A cart's basket is lifted by an electric actuator, with a damper beside it. Each has an eye at both ends, and this part anchors one eye to a sheet-metal plate. Four a cart make 40 a year.

From the mounting face:
- Eye: 18 wide, 20 across, its axis 15 above the face.
- Pin: shoulder screw, 8 diameter, shoulder 50 long; its nut seats on the shoulder's end.
- Plate: 3 thick, with holes for M5 screws from behind, 22 apart along the pull and 34 across it.
- An opposite plate slides past, 30 above the face.
- The neighbouring eye's axis is 70 to the side.
- Force: up to 1,500 N along the plate, both ways.

The pin's shoulder settles the width: at 50 mm the fork just fills it, so the nut locks on the shoulder and doesn't squeeze the eye. A neighbour 70 mm away still has 20 mm of space.

I mill it from 6061-T6 as a block 36 x 50 x 27. The height leaves 3 mm to the plate that slides past. A slot 18.2 wide takes the eye with 0.1 mm a side, and its floor at 3 mm clears the eye's round end by 2 mm.

That leaves cheeks 15.9 thick. The pin presses on them with 1,500/(2 × 15.9 × 8) = 5.9 MPa, so the aluminium needs no bushes. The cheeks are also wide enough for the four M5 threads, which are cut straight into them.

The pull acts 15 mm above the plate and tips the block: 22.5 N m over the 22 mm pitch is about 0.5 kN on each of two screws.

The model, in build123d:

```python
"""Clevis. It stands on z = 0; x lies along the actuator."""

from build123d import *

BLOCK_H = 30
PIN_D = 8
EYE_W = 18
CLEVIS_SIZE, CLEVIS_HOLES = (36, 50, 27), [(x, y) for x in (-11, 11) for y in (-17, 17)]


def outline(points):
    """A polygon; a point's third number rounds that corner."""
    with BuildSketch() as sketch:
        Polygon(*[p[:2] for p in points], align=None)
        for p in points:
            if len(p) > 2 and p[2]:
                fillet(sketch.vertices().sort_by_distance((p[0], p[1], 0))[0], p[2])
    return sketch.face()


def oblong(x0, x1, y0, y1, r=0):
    return [(x0, y0, r), (x1, y0, r), (x1, y1, r), (x0, y1, r)]


def prism(points, plane, start, end):
    with BuildPart() as part:
        extrude(plane.offset(start) * outline(points), amount=end - start, dir=plane.z_dir)
    return part.part


def upright(points, z0, z1):
    """From an outline in x, y."""
    return prism(points, Plane.XY, z0, z1)


def block(x0, x1, y0, y1, z0, z1, r=0):
    return upright(oblong(x0, x1, y0, y1, r), z0, z1)


def rods(places, way, d, length, mode=Mode.ADD):
    with Locations(*[Plane(p, z_dir=way) for p in places]):
        Cylinder(d / 2, length, align=(Align.CENTER, Align.CENTER, Align.MIN), mode=mode)


def holes(places, way, d, depth):
    rods(places, way, d, depth, Mode.SUBTRACT)


length, width, height = CLEVIS_SIZE
with BuildPart() as part:
    add(block(-length / 2, length / 2, -width / 2, width / 2, 0, height))
    add(block(-length, length, -EYE_W / 2 - 0.1, EYE_W / 2 + 0.1, 3, height), mode=Mode.SUBTRACT)
    holes([(0, -width / 2, BLOCK_H / 2)], (0, 1, 0), PIN_D, width)
    holes([(x, y, 0) for x, y in CLEVIS_HOLES], (0, 0, 1), 5, 13)
    holes([(x, y, 0) for x, y in CLEVIS_HOLES], (0, 0, 1), 4.2, height)

result = part.part
```
